- Dark front panel of an outdoor charging post. It is part of the mains enclosure, so it must not feed a flame.
- Datum: the panel's centre on its rear face; x right, y up.
- It is bonded with 1 mm foam tape to a flat steel front, 228 wide, that is open behind the items below.
- A clear window, 96.6 × 58.6, is cemented in flush at y = −1.5.
- Two light bars, 8 × 81 with round ends, are cemented in flush at x = ±71.5, y = −14. All three inlays stand 4 mm above the panel's rear face.
- Two card readers work through it at x = ±33.5, y = −104. Their boards lie 9 mm behind it, and the steel there is open over a width of 128.
- A blow of 6.8 J must not crack it or drive it into the boards.
- Sun, rain and cleaning. 2,000 a year.

Cards must be read through the panel, so metal is out, and glass or acrylic could crack under the blow. I take black polycarbonate V0, UV-stabilised and hard-coated. It comes as flat sheet and the panel is flat, so a router cuts it without a mould. A laser would char the edges.

The thickness is 4 mm, which brings the inlays flush. Over the wide reader opening I estimate that the blow bends it by about 7 mm, with the boards 9 away; a drop test must confirm that.

The outline is 172 × 330 with full round ends, so there are no corners to pry at. It leaves about 10 mm of panel outside each light bar. The openings are 0.2 mm larger than the inlays all round, for cement: 97 × 59 for the window and 8.4 × 81.4 for the bars. The window's corners are R1.5, as the cutter leaves them.

The model, in OpenSCAD:

```openscad
// Fascia. With window and light bars cemented in flush it is one closed panel,
// tough and flame-retardant, since it is part of the mains enclosure.

$fn = 256;

FASCIA_W = 172;
FASCIA_H = 330;
FASCIA_Z = 1304;
FASCIA_T = 4;  // a blow of 6.8 J over the readers bends it by 7, short of their boards
INLAY_PLAY = 0.2;  // round window and light bars in the fascia; the cement fills it
WINDOW = [97, 59];
DISPLAY_Z = 1302.5;
WINDOW_R = 1.5;  // the router leaves round corners
BAR_W = 8;
BAR_H = 81;
BAR_X = 71.5;
BAR_Z = 1290;
PORTS = [-1, 1];  // port A on the left, port B on the right

eps = 0.01;

// upright slot, h and w overall
module slot(h, w) {
    hull()
        for (s = [-1, 1])
            translate([0, s * (h - w) / 2])
                circle(d = w);
}

module fascia_outline() {
    slot(FASCIA_H, FASCIA_W);
}

module window_outline() {
    offset(r = WINDOW_R)
        square([WINDOW[0] - 2 * WINDOW_R, WINDOW[1] - 2 * WINDOW_R], center = true);
}

module bar_outline(grown) {
    slot(BAR_H + 2 * grown, BAR_W + 2 * grown);
}

module fascia() {
    difference() {
        linear_extrude(FASCIA_T)
            fascia_outline();

        translate([0, DISPLAY_Z - FASCIA_Z, -eps])
            linear_extrude(FASCIA_T + 2 * eps)
                window_outline();

        for (i = PORTS)
            translate([i * BAR_X, BAR_Z - FASCIA_Z, -eps])
                linear_extrude(FASCIA_T + 2 * eps)
                    bar_outline(INLAY_PLAY);
    }
}

fascia();
```
